Cooling air must not leak around our plug-in fan module, and the gap around it must not let radio noise out of the switch. This strip closes the gap above the module, and a second one the gap below, so we need 120,000 a year.

It sits on a flat zinc-plated steel land, 77.4 mm long across the module and 10.9 mm from front to back. The bay's bare metal wall is 1.35 mm away, and the module's play changes that by 0.35 either way, and by up to 0.7 if it tips. The module slides in and out front to back, across the strip. Air reaches 60 °C. The strip must need no tool or fastener hole.

The strip has to conduct and stay soft, so it is foam wrapped in conductive fabric, self-adhesive underneath. It is cut from a standard profile with square ends, which needs no mould.

The section is a D: flat below, edges 0.4 high, then a low arch up to 2.0. The arch gives the bay's edge a slope to ride up as the module slides in, where a square strip would be caught and peeled.

At the nominal gap of 1.35 it is squeezed by 0.65, a third of its height. The module's level play makes that 0.3 to 1.0, so it still touches; but when the module tips, it can lose touch by a few hundredths. The strip must therefore be 2.3 high: at the widest gap, 2.05, that leaves a squeeze of 0.25, and at the tightest, 0.65, it is squeezed by 72%, against 68% as drawn. Width is 10.4 and length 77, both just inside the land.

The part in OpenSCAD (millimetres):

```openscad
// Deck gasket.

$fn = 96;

GASKET_W = 10.4;
GASKET_H = 2;
GASKET_L = 77;
width = GASKET_W;
length = GASKET_L;

// Flat base with a half-elliptical crown
module profile() {
    polygon(concat(
        [[0, 0], [width, 0]],
        [for (i = [0 : $fn / 2])
            let (a = i * 360 / $fn)
            [width / 2 * (1 + cos(a)), GASKET_H / 5 + 0.8 * GASKET_H * sin(a)]]
    ));
}

module strip() {
    rotate([90, 0, 90])
        linear_extrude(height = length, center = true)
            profile();
}

strip();
```
